The control board of a prosthetic hand rides on the forearm, and this is its case; 300 a year. It sits on a strap 56 mm wide whose outside has a radius of 34 mm. Heights are from the arm's axis, lengths from the case's front, sideways from the case's middle, which stands 8 mm beside that axis.
- Board: 34 mm wide, from 5 to 44 mm, underside at height 39. Its front corners are notched: as far back as 7.5 mm it is only 22 mm wide, which leaves room for the collar's screws. M2 screws at (±13.5, 11.5) and (0, 40.5) come through the lid and clamp it.
- Lid: starts at height 44.5.
- Front: a cable collar with two M2.5 screws at ±14.7, height 41; the wires pass between them through an opening of 17 × 4 mm.
- One battery lead enters at each side, 48 mm back, close to the strap.

It must lie low and have no sharp corners, since sleeves slide over it. It will be knocked and sweated on.

At 300 a year I sinter the case from nylon; the slot and screw holes in its front, and the bosses that stand clear of the floor behind them, would ask for slides in a mould.

It is 38 mm wide and as long as the strap, 56 mm, with 3 mm corners. Walls of 1.3 mm leave 35.4 mm inside, 0.7 mm at each side of the board. The underside is hollowed to the strap's 34 mm radius, so it has a large face for gluing. On the side farther from the arm's axis the strap has fallen away to height 20.7 at the outer face, so I start the walls at 20 and let the hollow trim them. Begun at 22, that wall would stand 1.3 mm off the strap, and a sleeve could catch in the groove. The floor follows the same curve and is only 1 mm thick, which keeps the board low.

Screws that are undone for service shouldn't cut their own thread in nylon. Three 5.4 mm posts carry the board and have 3 mm holes for melted-in M2 inserts. Two 6.4 mm bosses behind the front wall take M2.5 inserts for the collar. The wires enter between these through the 17 × 4 mm slot, and each battery lead through a notch 4 mm wide at the foot of the side wall. At the outer face these notches are about 3 mm high on the side nearer the arm's axis and 4.7 mm on the farther, and left open they would let sweat run in along the strap to the board. Both are filled with silicone sealant once the leads are in and before the lid goes on, also over the bit of strap that each notch bares inside the wall. It must be a neutral-curing sealant, since the acetic kind gives off acid that corrodes copper.

CAD program (CadQuery, mm):

```python
"""Controller case. The origin lies on the arm's axis, level with the case's front; x runs sideways, y back and z up, and the case's middle is at x = -8."""

import math
import cadquery as cq

BAND_R = 34
STRAP_W = 56
POD_TOP, POD_WALL, POD_R, POD_LID = 47, 1.3, 4, 2.5
CASE_SHIFT = -8
CASE_W = 38
CASE_L = STRAP_W
BOARD_Z = 39
CASE_SCREWS = [(-13.5, 11.5), (13.5, 11.5), (0, 40.5)]
CASE_WIRE_Y = 48
BELLOWS_X = CASE_SHIFT
BELLOWS_Z = 41
BELLOWS_NECK = (19, 6)
COLLAR_SCREW_X = 14.7
SIDES = (1, -1)


def case_block(z, height, grow=0):
    return (
        cq.Workplane("XY", origin=(CASE_SHIFT, CASE_L / 2, z))
        .box(CASE_W + 2 * grow, CASE_L + 2 * grow, height, centered=(True, True, False))
        .edges("|Z")
        .fillet(POD_R - 1 + grow)
    )


def arm(radius):
    return cq.Workplane("XZ").circle(radius).extrude(-CASE_L)


def board_posts(d, depth):
    return (
        cq.Workplane("XY", origin=(CASE_SHIFT, 0, BOARD_Z))
        .pushPoints(CASE_SCREWS)
        .circle(d / 2)
        .extrude(-depth)
    )


def collar_posts(y, d, depth):
    return (
        cq.Workplane("XZ", origin=(BELLOWS_X, y, BELLOWS_Z))
        .pushPoints([(side * COLLAR_SCREW_X, 0) for side in SIDES])
        .circle(d / 2)
        .extrude(-depth)
    )


rim = POD_TOP - POD_LID
room = case_block(25, 25, -POD_WALL).cut(arm(BAND_R + 1))

case = (
    case_block(20, rim - 20)  # from below the strap's face at either side; the last bore trims it
    .cut(room)
    .union(board_posts(5.4, BOARD_Z - 25))
    .cut(board_posts(3, 4.2))  # heat-set insert M2
    .union(collar_posts(0.5, 6.4, 5))
    .cut(collar_posts(0, 3.5, 5.5))  # heat-set insert M2.5
)

for side in SIDES:
    x = CASE_SHIFT + side * (CASE_W - POD_WALL) / 2
    wire_slot = (
        cq.Workplane("XY")
        .box(9, 4, 6)
        .translate((0, CASE_WIRE_Y, BAND_R))
        .rotate((0, 0, 0), (0, 1, 0), math.degrees(math.asin(x / (BAND_R + 1))))
    )
    case = case.cut(wire_slot)  # for a battery lead, with silicone sealant round it

neck = (
    cq.Workplane("XZ", origin=(BELLOWS_X, 0, BELLOWS_Z))
    .slot2D(BELLOWS_NECK[0] - 2, BELLOWS_NECK[1] - 2)
    .extrude(-POD_WALL)
)
case = case.cut(neck).cut(arm(BAND_R))

result = case
```
